Something on a steel ring must trip two limit switches as the ring swivels. Radii are from the ring's axis. The inductive switches are 12 mm across, stand upright at radius 163 mm, each held at its height by two lock nuts, and have a rated range of 4 mm on steel. The ring's rim ends at radius 146 mm. It may be notched from outside, inward to radius 114 mm, down to a floor 3 mm above the switch faces; the vehicle's plate lies 23 mm above that floor. Each switch sits at 166° of travel on its own side, and a hard stop ends the travel at 170°. A switch must trip at about 160° and stay tripped up to the stop. There is no load beyond knocks and vibration. 150 a year.

The switch needs steel above it from 6° before its own position to 4° after. At radius 163 mm, 6° each side of the middle is 2 × 163 × sin 6° = 34 mm, so the block is 35 mm wide.

It is a plain milled C45 block that lies on the notch's floor, so its underside passes the switches at 3 mm, and the block itself needs no adjusting. The switches do: one rated at 4 mm is sure to sense steel only up to 0.81 × 4 = 3.2 mm, so each is set in its nuts to a gap of 3 mm at most. It runs from radius 114 to 168 mm and covers all but the last millimetre of the switch face.

At 12 mm thick it stays 11 mm below the vehicle's plate. Two M5 screws at radius 123 mm, 17 mm apart, hold it, with their heads sunk. The overhanging end won't bend under a knock as sheet would. The corners are rounded to 5 mm, so the notch can be cut with an end mill.

The model, in build123d:

```python
"""Rim block. X = 0 is its inner end, 114 mm from the ring's axis, and X points outward; Z = 0 is its underside."""

from collections import namedtuple
from functools import cache
from build123d import *

PITCH = {3: 0.5, 4: 0.7, 5: 0.8, 6: 1, 8: 1.25, 10: 1.5, 12: 1.75}
TAP_DRILL = {3: 2.5, 4: 3.3, 5: 4.2, 6: 5, 8: 6.8, 10: 8.5, 12: 10.2}
CLEARANCE = {3: 3.4, 4: 4.5, 5: 5.5, 6: 6.6, 8: 9, 10: 11, 12: 13.5}
COUNTERBORE = {4: 8, 5: 10, 6: 11, 8: 14, 10: 18, 12: 20}
SUNK_HEAD = 2.24  # ISO 10642: head over thread
TAP_LEAD = 4  # pitches of drilled hole under a blind thread
BLOCK_W = 35
BLOCK_T = 12
BLOCK_R0 = 114
BLOCK_R1 = 168
BLOCK_CORNER = 5
BLOCK_SCREW_R = 123
BLOCK_SCREW_GAP = 17
DOWN = (Align.CENTER, Align.CENTER, Align.MAX)
Holes = namedtuple("Holes", "kind size way points depth head pitch", defaults=(0, None))


def mouths(holes):
    """The mouth of each hole, with Z out of the work."""
    return [Plane(point, z_dir=holes.way).location for point in holes.points]


def core_hole(holes):
    """Diameter and depth of the drilled hole under a thread."""
    pitch = holes.pitch or PITCH[holes.size]
    return holes.size - pitch if holes.pitch else TAP_DRILL[holes.size], holes.depth + TAP_LEAD * pitch


def drill(*patterns):
    for holes in patterns:
        with Locations(*mouths(holes)):
            d = CLEARANCE[holes.size] if holes.kind in ("clear", "counterbore", "countersink") else holes.size
            Cylinder(d / 2, holes.depth, align=DOWN, mode=Mode.SUBTRACT)
            if holes.kind == "tap":
                Cylinder(core_hole(holes)[0] / 2, core_hole(holes)[1], align=DOWN, mode=Mode.SUBTRACT)
            if holes.kind == "counterbore":
                Cylinder(COUNTERBORE[holes.size] / 2, holes.head, align=DOWN, mode=Mode.SUBTRACT)
            if holes.kind == "countersink":
                head = SUNK_HEAD * holes.size
                Cone(d / 2, head / 2, (head - d) / 2, align=DOWN, mode=Mode.SUBTRACT)


Z = (0, 0, 1)
BLOCK_POINTS = [(BLOCK_SCREW_R, side * BLOCK_SCREW_GAP / 2) for side in (-1, 1)]
BLOCK_HOLES = Holes("counterbore", 5, Z, [(x - BLOCK_R0, y, BLOCK_T) for x, y in BLOCK_POINTS], BLOCK_T, 5.5)


def block_outline(length=BLOCK_R1 - BLOCK_R0, width=BLOCK_W):
    with BuildSketch() as outline:
        RectangleRounded(length, width, BLOCK_CORNER, align=(Align.MIN, Align.CENTER))
    return outline.sketch


@cache
def make_rim_block():
    with BuildPart() as block:  # the flag of both limit switches
        extrude(block_outline(), BLOCK_T)
        drill(BLOCK_HOLES)
    return block.part


result = make_rim_block()
```
